- 1,000 a year, one in each gripper.
- Outer half of a telescopic guide inside a return spring. It passes the spring's push, up to 31 N, into a finger that rocks 14° about the seat.
- All lengths start at the face under the spring's end.
- The spring is 5.6 mm outside and 4.0 mm inside, 22 mm long when free, 15.9 mm at rest and 12.9 mm at full stroke.
- A 2.0 mm stainless rod enters from the far end. Its tip is 9.6 mm away with the spring free and 0.5 mm at full stroke. A 3.8 mm shoulder on the rod then stands at 11.4 mm.
- The finger offers a 90° conical cup, its point 3.0 mm behind the datum. An arm passes 3 mm above the axis.
- Grease at assembly; 2 million strokes.

The sleeve has to catch the rod before the spring is loaded, so it must be longer than 9.6 mm. It must also miss the rod's shoulder at 11.4 mm. I make it 10.5 mm, which leaves 0.9 mm at each limit.

Brass is the bearing half of the pair: it runs on the stainless rod with little grease and turns and drills easily. The outside is 3.8 mm, 0.2 mm under the spring's inside. The 2.1 mm bore leaves a 0.85 mm wall and runs down to the spring plate, so the rod's tip has room at full stroke. A chamfer at the mouth guides the rod in.

The plate is 5.2 mm across and carries the end coil. Behind it a ball of 1.2 mm radius sits in the cone, so the finger can tilt without bending the guide.

The part in FreeCAD (millimetres):

```python
"""Guide sleeve."""

import FreeCAD as App
import Part
from FreeCAD import Vector

ball_r, ball_neck = 1.2, 0.6
plate_d, plate_t, plate_chamfer = 5.2, 0.7, 0.4
guide_d, guide_chamfer = 3.8, 0.3
sleeve_l, sleeve_bore = 10.5, 2.1
plate_top = ball_neck + plate_t


def guide_end(length):
    """Ball end about the origin, spring plate, and a spigot of that length inside the spring."""
    neck = Part.makeCylinder(ball_r, ball_neck)
    plate = Part.makeCylinder(plate_d / 2, plate_t, Vector(0, 0, ball_neck))
    guide = Part.makeCylinder(guide_d / 2, length, Vector(0, 0, plate_top))
    end = neck.multiFuse([plate, guide]).removeSplitter()

    top_edge = max(end.Edges, key=lambda e: e.CenterOfMass.z)
    end = end.makeChamfer(guide_chamfer, [top_edge])
    plate_edges = [e for e in end.Edges
                   if isinstance(e.Curve, Part.Circle) and abs(e.Curve.Radius - plate_d / 2) < 1e-6]
    end = end.makeChamfer(plate_chamfer, [min(plate_edges, key=lambda e: e.CenterOfMass.z)])

    ball = Part.makeSphere(ball_r, Vector(0, 0, 0), Vector(0, 0, 1), -90, 0, 360)
    return end.fuse(ball).removeSplitter()


end = guide_end(sleeve_l)
bore = Part.makeCylinder(sleeve_bore / 2, sleeve_l, Vector(0, 0, plate_top))
countersink = Part.makeCone(sleeve_bore / 2, sleeve_bore / 2 + guide_chamfer, guide_chamfer,
                            Vector(0, 0, plate_top + sleeve_l - guide_chamfer))
sleeve = end.cut(bore).cut(countersink).removeSplitter()

result = sleeve
Part.show(result)
```
